- Joins the feed wire of a 12 V lamp to the foot of its bulb; 1.5 A.
- Datum: the underside of the part's head, on its axis.
- Bulb foot: a solder dome 4.5 mm across, pressing at +1.0 with 10 to 15 N.
- It sits in a plastic washer: recess 5.6 mm across and 0.8 mm deep, then a 3.0 mm hole 1.2 mm long.
- Wire from below: 16 AWG, stranded core 1.5 mm, PVC 2.8 mm. The joint must hold while the wire is pushed and pulled at each bulb change.
- Below the washer the part dips into a 3.2 mm rubber bore, which is free down to -9.4 at full stroke.
- Damp air and vibration.
- Quantity: 60,000 a year.

A solid brass piece, cold headed from wire, gives head and barrel in one, with no swarf and no joint between them. Two blows form it: first the hollow barrel, driven over a pin in the die, then the head. It is then annealed, because heading leaves the barrel hard and it could split in the crimp.

The head is 5 mm across, a little wider than the bulb's foot, and 1 mm thick, so it stands 0.2 mm out of its recess. Its upper edge is rounded by 0.5 mm.

The barrel is 2.8 mm outside, with 0.1 mm a side in the washer's hole, and 4.5 mm long. Its bore is 1.9 mm and 4 mm deep, about two diameters, which the pin in the die can manage. A 0.2 mm bell mouth guides the strands in.

I crimp rather than solder, because solder wicks up the strands and makes them stiff where the wire moves. The crimp closes the bore to 1.2 mm on the 1.5 mm core and leaves the barrel's ends round. The strands of 16 AWG have 1.31 mm² of copper; the bore leaves them 1.13 mm² and squeezes the copper itself by 14%. Closed only to 1.4 mm, it would still have 1.54 mm², so 15% of it would stay empty and the wire could work loose.

CAD program (CadQuery, mm):

```python
"""Centre contact. z = 0 is the underside of the head. Drawn as set: the barrel's waist is crimped on the lead's core."""

import math
import cadquery as cq

CONTACT_D, CONTACT_H, CONTACT_EDGE_R = 5, 1, 0.5
BARREL_D, BARREL_L, BARREL_BORE, BARREL_DEPTH, BELL = 2.8, 4.5, 1.9, 4, 0.2  # for 16 AWG, with a bell mouth
CRIMP_BORE, CRIMP_FROM, CRIMP_TO = 1.2, 1.2, 3.6  # squeezes the core's 1.31 mm2 of copper by 14%
crimp = CRIMP_BORE


def wall(d, waist):
    return [(d / 2, BELL - CRIMP_FROM), (waist / 2, -CRIMP_FROM), (waist / 2, -CRIMP_TO), (d / 2, -BELL - CRIMP_TO)]


outside = wall(BARREL_D, math.sqrt(BARREL_D**2 - BARREL_BORE**2 + crimp**2))
inside = wall(BARREL_BORE, crimp)
mouth = [(BARREL_D / 2, -BARREL_L), (BARREL_BORE / 2 + BELL, -BARREL_L), (BARREL_BORE / 2, BELL - BARREL_L)]

barrel = (
    cq.Workplane("XZ")
    .polyline([
        (0, 0), (BARREL_D / 2, 0), *outside, *mouth, *inside[::-1],
        (BARREL_BORE / 2, BARREL_DEPTH - BARREL_L), (0, BARREL_DEPTH - BARREL_L),
    ])
    .close()
    .revolve(360, (0, 0, 0), (0, 1, 0))
)
contact = (
    cq.Workplane("XY")
    .circle(CONTACT_D / 2)
    .extrude(CONTACT_H)
    .faces(">Z").edges().fillet(CONTACT_EDGE_R)
    .union(barrel)
)

result = contact
```
